The positive electrode of a blotting cassette lies flat under a plastic cover and is fed by two plug studs at one end.

In mm, with x from the centre, y away from the plugs, and z 0 on the face toward the gel (the cover is on the other side):
- Cover a gel at x ±40, y 25.2 to 97.2.
- Side ribs limit it to x ±47.5; lugs, to be formed over its edge, begin at y 106.5.
- M3 studs along y at x ±43.5, z -3.9. Each clamps it against a wall at y 6.5, under a washer of 7 diameter.
- Nut holders hang from the cover beyond x 38.6, and a rib at y 20 fills the space within x 31.5.
- 0.39 A for an hour per run, in buffer with 20% methanol, without dissolving.
- 6,000 a year, under 30 g each.

A steel anode would dissolve, and bare titanium grows an insulating oxide. I take titanium grade 2 and give it a platinum skin. At 0.6 mm the sheet weighs 90.4 x 85.1 x 0.6 mm x 4.5 g/cm³ = 21 g.

The arms run at x 32 to 38, between the rib and the nut holders, and bend down onto the wall. Titanium needs a generous bend, so the inside radius is 1.5 mm, 2.5 thicknesses.

That radius creates the one awkward spot. The flat part of the arm begins at z -1.5, only 2.4 mm above the stud's axis, but the washer needs 3.5 mm. So the eye is set beside the bend instead of under it. It is 7.6 mm wide and reaches up to z -0.1, and a relief slot 1.7 mm wide parts it from the bend so that it stays flat.

The part is blanked in a compound die, and both arms are bent in one stroke before coating.

The model, in CadQuery:

```python
"""Anode plate. Titanium with a platinum skin; an eye on each arm lies under a plug's nut, and a relief parts it from the bend."""

import math

import cadquery as cq

TOP = 46
WALL = 2.4
CEILING = TOP - WALL
STOP_Y, STOP_W = 20.2, 1.6  # ribs that end the blot area
M3_CLEAR = 3.4
BULKHEAD = (4.5, 6.5)  # the wall that carries the plugs
PLUG_X, PLUG_Z = 43.5, 39.1
BLOT_Y = STOP_Y + STOP_W / 2 + 0.2
SHEET = 0.6
ANODE_BEND = 1.5
ANODE_HALF, ANODE_END, PLATE_R, ANODE_ARM, EYE = 45.2, 106.3, 8.5, (32, 38), 7.6
EYE_R = 1.5
SHEET_R = 0.5
RELIEF_GAP = 0.4


def elbow(x0, x1, y, radius):
    """An arm's bend: from a plate on z = 0, down to a leg whose front face is at y."""
    cy, cz = y + SHEET + radius, -radius
    outside = radius + SHEET
    c = math.sqrt(0.5)
    return (
        cq.Workplane("YZ", origin=(x0, 0, 0))
        .moveTo(cy - outside, cz)
        .threePointArc((cy - outside * c, cz + outside * c), (cy, cz + outside))
        .lineTo(cy, cz + radius)
        .threePointArc((cy - radius * c, cz + radius * c), (cy - radius, cz))
        .close()
        .extrude(x1 - x0)
    )


eye, neck = PLUG_Z - CEILING + SHEET, -ANODE_BEND - RELIEF_GAP - SHEET_R
(inner, outer), (near, tip), (low, high) = ANODE_ARM, (PLUG_X - EYE / 2, PLUG_X + EYE / 2), (eye - EYE / 2, eye + EYE / 2)
front = BULKHEAD[1]
leg = (
    cq.Workplane("XZ", origin=(0, front, 0))
    .polyline([(inner, low), (tip, low), (tip, high), (near, high), (near, neck), (outer, neck), (outer, -ANODE_BEND), (inner, -ANODE_BEND)])
    .close()
    .extrude(-SHEET)
)
leg = leg.edges("|Y").filter(lambda e: abs(e.Center().z - eye) > EYE / 2 - 0.1).fillet(EYE_R)
leg = leg.edges("|Y").filter(lambda e: abs(e.Center().z - neck) < 0.01).fillet(SHEET_R)
leg = leg.cut(cq.Workplane("XZ", origin=(PLUG_X, front, eye)).circle(M3_CLEAR / 2).extrude(-SHEET))

# The flat plate, round at the closed end, with its two arms
bend_y = front + SHEET + ANODE_BEND
arm_x = (inner + outer) / 2
arms = (
    cq.Workplane("XY")
    .pushPoints([(-arm_x, (bend_y + BLOT_Y) / 2), (arm_x, (bend_y + BLOT_Y) / 2)])
    .rect(outer - inner, BLOT_Y - bend_y)
    .extrude(SHEET)
)
plate = (
    cq.Workplane("XY")
    .center(0, (BLOT_Y + ANODE_END) / 2)
    .rect(2 * ANODE_HALF, ANODE_END - BLOT_Y)
    .extrude(SHEET)
    .edges("|Z and >Y")
    .fillet(PLATE_R)
    .union(arms)
)
plate = plate.edges("|Z").filter(lambda e: abs(e.Center().y - BLOT_Y) < 1).fillet(SHEET_R)

# The arms bend down into the legs
bent = elbow(inner, outer, front, ANODE_BEND).union(leg)
result = plate.union(bent).union(bent.mirror("YZ"))
```
